A toy robot's forearm is to be built from two equal halves, joined in the arm's upright middle plane. 400,000 halves a year, with no cement or welding.

Distances run along the arm from the shoulder's axis:
- Elbow: a square sleeve, 14.6 mm high and 16 wide inside, ends at 24.9. A post 7 across passes sideways through it at 11. The sleeve is clamped shut when the shoulder is closed.
- Claw: its back wall lies from 50.2 to 53, with a 16.6 mm bore. It is two halves, screwed together round the forearm. Behind that wall there is 10 mm of free radius up to 55.
- The claw is turned by hand and must stay where it is left. Rubber rings of 14 x 1.5 mm are in stock.
- Loads at the claw: 70 N pull along the arm, or 20 N sideways at 61.5.

Both neighbours clamp, so the halves need only locate on each other. Each has two pegs on one side of the middle line and two sockets on the other, and a half turned over fits its twin. Webs through the pegs carry the shear when the arm is bent sideways.

At the elbow end a hollow tang, 14.4 x 15.8 mm over both halves, fills the sleeve, and a 7.3 mm hole takes the post. The pull tries to tear out what lies behind that hole. The tang's end leans in by 4 degrees and the hole narrows a little with its draft, which leaves 3.4 mm at the wall that the post bears on: 35 N per half on 2 x 3.4 x 1.2 mm is 4.3 MPa, which ABS bears several times over.

At the claw end a stem, 16.4 mm across, turns in the bore. Its groove holds the rubber ring, which the bore squeezes for friction. A 19 mm head behind the claw's wall takes the pull.

The piece is moulded in ABS with a 1.5 mm wall on the forearm and 1.2 on the tang. It is hollow right through, so the core pulls straight out at the seam. The ridges above and below stand 0.9 mm proud with no hollow behind them, so the wall is 2.4 mm there and may show sink marks. Before the mould is made, the core must reach 0.9 mm further out behind them, from 28 to 47.5 along the arm and up to 4 mm from the seam, which leaves 1.5 mm of wall all round.

The model, in CadQuery:

```python
"""Forearm half. Two of these locate on each other by their pegs. The shoulder's screws hold them shut at the tang, and the claw's at the stem.
X runs along the arm from the shoulder's axis, Y is the height, and Z runs sideways from the seam, along the mould's pull."""

import math
import cadquery as cq

WALL, SUNK = 1.5, 0.5  # SUNK: how far below the forearm's flank the sockets and the hollow behind the side panel end
DRAFT, RIB_DRAFT, SHUT_DRAFT = 1.0, 0.6, 4  # SHUT_DRAFT: where cavity and core shut on each other
THIN_RIB = 1.0
PLAY = 0.1
DRUM_SCREWS = [(-11, 0), (11, 0)]
FOREARM_FROM, FOREARM_TO, FOREARM_HALF = 25, 50, 12.2
LINK_HIGH = 17
LINK_WIDE = 18.4
LINK_WALL, LINK_HOLE_D, TANG_FROM, FOREARM_PEGS = 1.2, 7.3, 3.5, [(33, 2.8), (43, 2.8)]
CLAW_FROM = FOREARM_TO + 0.2
CLAW_BACK = 2.8
WRIST_RING, WRIST_BORE_D, STEM_BORE_D, STEM_HEAD_D, STEM_HEAD = (14, 1.5), 16.6, 11.2, 19, 1.4  # the bore squeezes the ring by a fifth
GROOVE_D, GROOVE_WIDE, GROOVE_TO = WRIST_RING[0] + 0.2, 2, CLAW_FROM + CLAW_BACK + PLAY


def oblong(x0, x1, y0, y1):
    return cq.Workplane("XY").polyline([(x0, y0), (x1, y0), (x1, y1), (x0, y1)]).close()


def slope(angle):
    return math.tan(math.radians(angle))


def panel(points, radius, z0, z1):
    """A plate with rounded corners and steep draft, with that outline at z0."""
    outline = cq.Sketch().polygon([*points, points[0]]).vertices().fillet(radius)
    return cq.Workplane("XY", origin=(0, 0, z0)).placeSketch(outline).extrude(z1 - z0, taper=3)


def turned(profile, at=(0, 0)):
    """A profile of (radius, z) turned about Z."""
    return cq.Workplane("XZ", origin=(*at, 0)).polyline(profile).close().revolve(360, (0, 0, 0), (0, 1, 0))


def forearm_skin(inset=0):
    """Half a forearm, with its side panel and its ridges above and below."""
    low, high = 12.4, 14.6
    outline = (
        cq.Workplane("XY")
        .polyline([(FOREARM_FROM, -low), (FOREARM_TO, -high), (FOREARM_TO, high), (FOREARM_FROM, low)])
        .close()
    )
    if inset:
        outline = outline.offset2D(-inset, "intersection")
    skin = outline.extrude(FOREARM_HALF - inset, taper=RIB_DRAFT)
    skin = skin.faces(">Z").edges("<Y or >Y").fillet(4 - inset)
    if not inset:
        skin = skin.faces("<X").edges().filter(lambda e: e.Center().z > PLAY).fillet(1.5)
        side = panel([(28, -7), (48.5, -8.2), (48.5, 8.2), (28, 7)], 1.5, FOREARM_HALF - 1, FOREARM_HALF + 1.1)
        ridges = (
            cq.Workplane("XY")
            .polyline([(26.5, -13.4), (49, -15.4), (49, 15.4), (26.5, 13.4)])
            .close()
            .extrude(5.5, taper=DRAFT)
        )
        skin = skin.union(side.faces(">Z").edges().fillet(0.9)).union(ridges.faces(">Z").edges().fillet(0.8))
    return skin


def link_bar(x0, x1, inset=0):
    """Half a square bar along X, so much inside the elbow link's skin."""
    half = LINK_HIGH / 2 - inset
    bar = oblong(x0, x1, -half, half).extrude(LINK_WIDE / 2 - inset, taper=RIB_DRAFT)
    return bar.faces(">Z").edges("<Y or >Y").fillet(max(2.2 - inset, 0.5))


def wrist_bore(d, x0, x1):
    """The half of a round bar along X that lies above the seam."""
    return (
        cq.Workplane("YZ", origin=(x0, 0, 0))
        .moveTo(d / 2, 0)
        .threePointArc((0, d / 2), (-d / 2, 0))
        .close()
        .extrude(x1 - x0)
    )


def wrist_collar(d, x0, x1):
    """The same, with draft on both ends."""
    return oblong(x0, x1, -d, d).extrude(d, taper=RIB_DRAFT).intersect(wrist_bore(d, x0 - 1, x1 + 1))


roof = FOREARM_HALF - SUNK
top = roof + SUNK

# The tang in the elbow link, and the stem with its groove and head
# The tang's end is cut off by a face that leans in: the core shuts on the cavity there
beyond = cq.Workplane(
    cq.Plane(origin=(TANG_FROM, 0, 0), xDir=(0, 1, 0), normal=(-1, 0, slope(SHUT_DRAFT)))
).box(60, 60, 20, centered=(True, True, False))
tang = link_bar(TANG_FROM - 1, FOREARM_FROM + 1, LINK_WALL + PLAY).cut(beyond)
half = (
    forearm_skin()
    .union(tang)
    .union(wrist_collar(WRIST_BORE_D - 2 * PLAY, FOREARM_TO - 1, GROOVE_TO - GROOVE_WIDE))
    .union(wrist_bore(GROOVE_D, FOREARM_TO, GROOVE_TO + SUNK))
    .union(wrist_collar(STEM_HEAD_D, GROOVE_TO, GROOVE_TO + STEM_HEAD))
)

# The hollows along the tang and the stem, and behind the side panel
half = (
    half.cut(forearm_skin(WALL))
    .cut(link_bar(TANG_FROM - 1, FOREARM_FROM + 3, 2 * LINK_WALL + PLAY))
    .cut(wrist_bore(STEM_BORE_D, FOREARM_TO - 3, GROOVE_TO + STEM_HEAD + 1))
    .cut(panel([(29.5, -5.6), (47, -6.6), (47, 6.6), (29.5, 5.6)], 0.5, FOREARM_HALF - WALL - 0.1, roof))
)

# The shoulder's front screw post passes through it
half = half.cut(cq.Workplane("XY").center(*DRUM_SCREWS[1]).circle(LINK_HOLE_D / 2).extrude(LINK_WIDE))

# A web through the pegs and one through their sockets carry the shear between the halves when the arm is bent sideways
(x0, across), (x1, _) = FOREARM_PEGS
for y in (-across, across):
    web = (
        cq.Workplane("XY", origin=((x0 + x1) / 2, y, 0))
        .slot2D(x1 - x0 + 5 + THIN_RIB, THIN_RIB)
        .extrude(top, taper=-RIB_DRAFT)
    )
    half = half.union(web)
for x, y in FOREARM_PEGS:
    peg = turned([(0, -2.2), (0.85, -2.2), (1.15, -1.8), (1.2, 0), (1.33, top), (0, top)], (x, y))
    post = turned([(0, 0), (2.2, 0), (2.2 + top * slope(RIB_DRAFT), top), (0, top)], (x, -y))
    socket = turned([(0, 0), (1.4, 0), (1.23, 0.2), (1.11, roof), (0, roof)], (x, -y))
    half = half.union(peg).union(post).cut(socket)

result = half
```
